- One motor drives three roller spindles of a wire saw through this gear. 30 saws are built a year.
- All distances run from the motor's flange face along its shaft.
- The shaft is 42 mm across and 113 mm long. Its 12 mm key lies between 34 and 99 mm.
- Three gears of module 3, 78 teeth and 20° pressure angle stand round it, 120° apart, on a radius of 225 mm. Their teeth lie between 79 and 109 mm.
- Near the motor the shaft runs in an opening of 114 mm in the gear cover.
- An oil-mist nozzle stands 116 mm from the axis, beside the teeth.
- Torque 48 N m, at peak 119 N m, at 1430 rpm, reversing all through a cut of eight hours or more.
- The gear must not creep along the shaft.

On a radius of 225 mm, three gears of 78 teeth leave 72 teeth for the middle one. Its tips are 222 mm across, 5 mm short of the oil nozzle. The face is 34 mm wide, 2 mm more at each end than the gears it drives, so they always bear on their full width.

The toothed part alone would cover only 22 mm of the key. At peak torque the key's side carries 119 N m / 21 mm = 5.7 kN, which would be about 85 MPa there, reversing. A hub of 80 mm diameter runs 45 mm further toward the motor and covers the whole key, and the pressure drops to about 29 MPa. An M8 set screw in the hub, opposite the key, presses on the shaft and stops the gear from creeping.

The gear is 42CrMo4, turned, keyed and hobbed on its bore. Nitriding hardens the flanks against wear, and the bore is ground afterwards.

The part in CadQuery (millimetres):

```python
"""Sun gear. The motor's flange face lies at z = 275, and its shaft points toward -z."""

import math
import cadquery as cq

SNUG = 0.02
GEAR_MODULE = 3
SUN_TEETH = 72
GEAR_X = (166, 196)
GEAR_BACKLASH = 0.15
SUN_X = (GEAR_X[0] - 2, GEAR_X[1] + 2)
MAIN_SERVO_SHAFT = 42
MAIN_SERVO_KEY = 12
SUN_KEYWAY = MAIN_SERVO_SHAFT / 2 + 3.3  # DIN 6885
HUB_LENGTH = SUN_X[1] + 45 - SUN_X[0]


def polar(radius, angle):
    return radius * math.cos(math.radians(angle)), radius * math.sin(math.radians(angle))


def gear_outline(plane, module, teeth, start=0, backlash=GEAR_BACKLASH):
    """Involute teeth, 20 degrees, with the middle of a tooth at the angle start."""
    pitch = module * teeth / 2
    base, involute = pitch * math.cos(math.radians(20)), lambda a: math.tan(a) - a
    radii = (pitch - 1.25 * module, pitch, pitch + module)
    halves = [math.degrees((math.pi * module / 2 - backlash) / 2 / pitch + involute(math.radians(20)) - involute(math.acos(base / r))) for r in radii]
    flanks = [[polar(r, start + 360 * k / teeth + hand * h) for r, h in zip(radii, halves)][::-hand] for k in range(teeth) for hand in (-1, 1)]
    outline = plane.moveTo(*flanks[0][0])
    for a, b in zip(flanks, flanks[1:]):
        outline = outline.threePointArc(a[1], a[2]).lineTo(*b[0])
    return outline.threePointArc(flanks[-1][1], flanks[-1][2]).close()


base_plane = cq.Workplane("XY", origin=(0, 0, SUN_X[0]))

hub = base_plane.circle(80 / 2).extrude(HUB_LENGTH)
gear = (
    gear_outline(base_plane, GEAR_MODULE, SUN_TEETH)
    .extrude(SUN_X[1] - SUN_X[0])
    .union(hub)
    .faces(">Z").workplane(origin=(0, 0, 0)).hole(MAIN_SERVO_SHAFT + SNUG)
)

# Lead-in chamfers of the hub and of both mouths of the bore
gear = gear.faces(">Z").edges().chamfer(1)
gear = gear.faces("<Z").edges(cq.selectors.NearestToPointSelector((0, 0, SUN_X[0]))).chamfer(1)

keyway = base_plane.box(MAIN_SERVO_KEY, SUN_KEYWAY, HUB_LENGTH, centered=(True, False, False), combine=False)

# Tapped hole for the M8 set screw
set_screw = cq.Workplane("XZ", origin=(0, -MAIN_SERVO_SHAFT / 2 - 20, 211)).circle(8 / 2).extrude(-23)

result = gear.cut(keyway).cut(set_screw)
```
